This sliding pin holds a drone's payload and is drawn back to drop it. Datum: the axis where a link joins its tail, with the pin shut; distances run towards the tip.

It slides in 4 mm bores, from 2.6 to 17.8 mm in a guide block and from 26.4 to 30.9 mm in a finger. The load, 147 N, hangs across the gap between them. To release, the pin moves back 19 mm. If it jams there, the link pushes the tail sideways with 38 N, 21.6 mm behind the block.

The link is 1 mm thick, with an eye 4.6 mm across. It turns on a shoulder screw: shoulder 1.98 × 2.5 mm, thread M1.6 × 1.5 mm, head 3.2 mm. It leans up to 38° to the pin, always to the same side and in one plane.

Dust, no grease, low friction essential. 1,500 a year.

Low friction without grease decides the surface: ground steel, plated with nickel that holds PTFE. Free-cutting steel suits the small slot and the M1.6 thread.

The diameter is 3.92 mm, 0.08 mm under the bore. As the tip leaves the finger, the load overhangs by up to 8.6 mm: 147 × 8.6 / 5.9 mm³ = 214 MPa. A jam gives 38 × 21.6 / 5.9 = 139 MPa. Cold-drawn bar carries both.

The pin is 35 mm long and projects at least 2.2 mm past the finger when shut. Crossing the gap, its tip can wander about 0.09 mm, so a 0.3 mm chamfer finds the finger's bore again.

The tail is a fork with a slot 1.2 mm wide and 6 mm deep. The screw's shoulder passes a 2 mm hole in the near cheek and seats on the tapped far cheek, so tightening does not pinch the link. A shallow flat leaves room under the screw head.

The model, in CadQuery:

```python
"""Pin. Along x, with the wrist screw at the origin."""

import cadquery as cq

PIN_BORE = 4
PIN_D, PIN_L, PIN_TAIL, PIN_CHAMFER = PIN_BORE - 0.08, 35, 1.9, 0.3
FORK_W, FORK_L, PIN_FLAT = 1.2, 6, 0.15
WRIST_BORE = 2
M1_6 = 1.6
LOW = (True, True, False)

pin = (
    cq.Workplane("YZ", origin=(-PIN_TAIL, 0, 0))
    .circle(PIN_D / 2)
    .extrude(PIN_L)
    .edges("%CIRCLE")
    .chamfer(PIN_CHAMFER)
)
fork = cq.Workplane("XY", origin=(-PIN_TAIL, 0, 0)).box(2 * FORK_L, 2 * PIN_D, FORK_W)
flat = cq.Workplane("XY", origin=(0, 0, PIN_D / 2 - PIN_FLAT)).box(
    2 * PIN_TAIL, PIN_D, PIN_D, centered=LOW
)
pin = pin.cut(fork).cut(flat)

# The screw's shoulder passes the near cheek and seats on the far one, so the fork is not pinched
shoulder = cq.Workplane("XY").circle(WRIST_BORE / 2).extrude(PIN_D)
thread = cq.Workplane("XY").circle(M1_6 / 2).extrude(PIN_D, both=True)
pin = pin.cut(shoulder).cut(thread)

result = pin
```
